This panel closes the back of a mains-powered controller and holds its sockets in line. Datum in mm: x from the middle, positive to the right seen from the front; z up from the front panel's lower edge.
- Side walls' inner faces x ±114.5; M3 screws through them 8.5 ahead of the panel's outer face, z 10/22.
- Floor top z 2.3, cover underside z 41.3; cover skirts reach down to z 28.8 along the sides.
- Floor lip against the inner face, x −67 to 15, up to z 14.8; M3 at x −61/9, z 8.7.
- C14 inlet at x −85, z 21.8: cut-out 27.5 x 32, M3 screws 40 apart.
- D-sub sockets on a floating board, z 16.65: 25-pole at x 44, posts 47.04 apart; 9-pole at x 91, posts 25 apart.
- M4 earth point x −53, z 21.8.
- Hand push 100 N; warm air from 9 W leaves here; finger-safe.
- 60 yearly.

This panel needs many cut-outs, so it is laser cut from 1.52 mm DC01 steel, with one ear bent forward at each end and a powder coat. The 4 mm hole at x −53 takes a clinched M4 earth stud. Round it the inner face is masked from the coat, 10 mm across, so that the serrated washer under the earth lead bites bare steel.

The ears take the side screws in clinch nuts. They are 24 mm high and end at z 28, 0.8 mm below the cover's skirts. The plate is 38.4 mm high, which leaves 0.3 mm to the floor and to the cover for paint and bend scatter.

Two 3.8 mm holes let screws tie it to the floor lip, which backs it when a plug is pushed in. The socket openings are about 1.4 mm larger all round than the shells, and the jack post holes are also 3.8 mm. The panel can slide over both sockets and the posts then pull the floating board into place.

Eight slots, 26 x 2.5 mm, fill the free area between inlet and sockets, from about z 17 to 37. They let the warm air out and keep fingers out.

CAD program (build123d, mm):

```python
"""Rear panel, lying on its outer face: x is as in the brief, y is the brief's z, and z runs forward from the outer face."""

from build123d import *

PANEL_H = 43.6
MID = PANEL_H / 2
BODY_W, BODY_H, DEPTH = 232, 42, 175
SHEET = 1.52
BEND_R = 1.3
BEND = BEND_R + SHEET
PLAY = 0.3  # two coats of powder and the scatter of a bend
BOTTOM = MID - BODY_H / 2
INNER = BODY_W / 2 - SHEET - PLAY  # half the width of cover and rear panel
SIDES = (-1, 1)
CLINCH_HOLE = 4.2
CASE_HOLE = 3.8  # leaves an M3 screw 0.3 each way when coated
REAR_H, EAR_W, EAR_H, EAR_Z = BODY_H - 2 * (SHEET + PLAY), 24, 15, 16
REAR_SCREWS = [(DEPTH - 8.5, EAR_Z + s * 6) for s in SIDES]  # on each side: distance behind the front panel's back, and the brief's z
VENT_X, VENT_Z, VENT_PITCH, VENTS, VENT_SIZE = -14, 27, (30, 6), (2, 4), (26, 2.5)
BACK_LIP_X = -26
BACK_SCREWS = [(BACK_LIP_X + s * 35, 8.7) for s in SIDES]
INLET_X = -85
INLET_CUT = (27.5, 32)
INLET_SCREWS = (-20, 20)
REAR_EARTH_X = -53
PCB_T = 1.6
STANDOFF_H = 8
BOARD_L = 120
PORTS = {25: (-18, 47.04), 9: (29, 25)}  # IEC 60807-3 poles: x on the board, posts apart
PORT_FLANGE = 0.4
PORT_H = 12.5
BOARD_AT = (62, DEPTH - SHEET - PORT_FLANGE - BOARD_L / 2, BOTTOM + STANDOFF_H)
PORT_Z = BOARD_AT[2] + PCB_T + PORT_H / 2
UP = (0, 0, 1)
CUT = Mode.SUBTRACT


def flange(corner, out, up, width, height):
    """A square bend with its leg; corner is the middle of the outside corner line."""
    with BuildPart() as bent:
        with BuildSketch(Plane(corner, out, Vector(out).cross(Vector(up)))):
            with Locations((-BEND, BEND)):
                Circle(BEND)
                Circle(BEND_R, mode=CUT)
                Rectangle(BEND, BEND, align=(Align.MIN, Align.MAX), mode=Mode.INTERSECT)
            with Locations((0, BEND)):
                Rectangle(SHEET, height - BEND, align=(Align.MAX, Align.MIN))
        extrude(amount=width / 2, both=True)
    return bent.part


def port_shape(poles, grow=0):
    """The outline of a D-sub socket's shell."""
    with BuildSketch() as shape:
        Trapezoid(PORTS[poles][1] - 7.8 + 2.4 * grow, 7.9 + 2 * grow, 80, rotation=180)
        fillet(shape.vertices(), 2.3 + grow)
    return shape.sketch


with BuildPart() as rear:
    with BuildSketch():
        with Locations((0, MID)):
            Rectangle(2 * (INNER - BEND), REAR_H)
        with Locations((INLET_X, MID)):
            RectangleRounded(*INLET_CUT, 2, mode=CUT)
            with Locations([(x, 0) for x in INLET_SCREWS]):
                Circle(CLINCH_HOLE / 2, mode=CUT)
        with Locations(BACK_SCREWS):
            Circle(CASE_HOLE / 2, mode=CUT)
        with Locations((REAR_EARTH_X, MID)):
            Circle(2, mode=CUT)
        with Locations((VENT_X, VENT_Z)), GridLocations(*VENT_PITCH, *VENTS):
            SlotOverall(*VENT_SIZE, mode=CUT)
        for poles, (x, posts) in PORTS.items():
            with Locations((BOARD_AT[0] + x, PORT_Z)):
                add(port_shape(poles, 1.4), mode=CUT)
                with GridLocations(posts, 0, 2, 1):
                    Circle(CASE_HOLE / 2, mode=CUT)
    extrude(amount=SHEET)
    for s in SIDES:
        add(flange((s * INNER, EAR_Z, 0), (s, 0, 0), UP, EAR_W, EAR_H))
    with BuildSketch(Plane.YZ):
        with Locations([(z, DEPTH - y) for y, z in REAR_SCREWS]):
            Circle(CLINCH_HOLE / 2)
    extrude(amount=BODY_W, both=True, mode=CUT)

result = rear.part
```
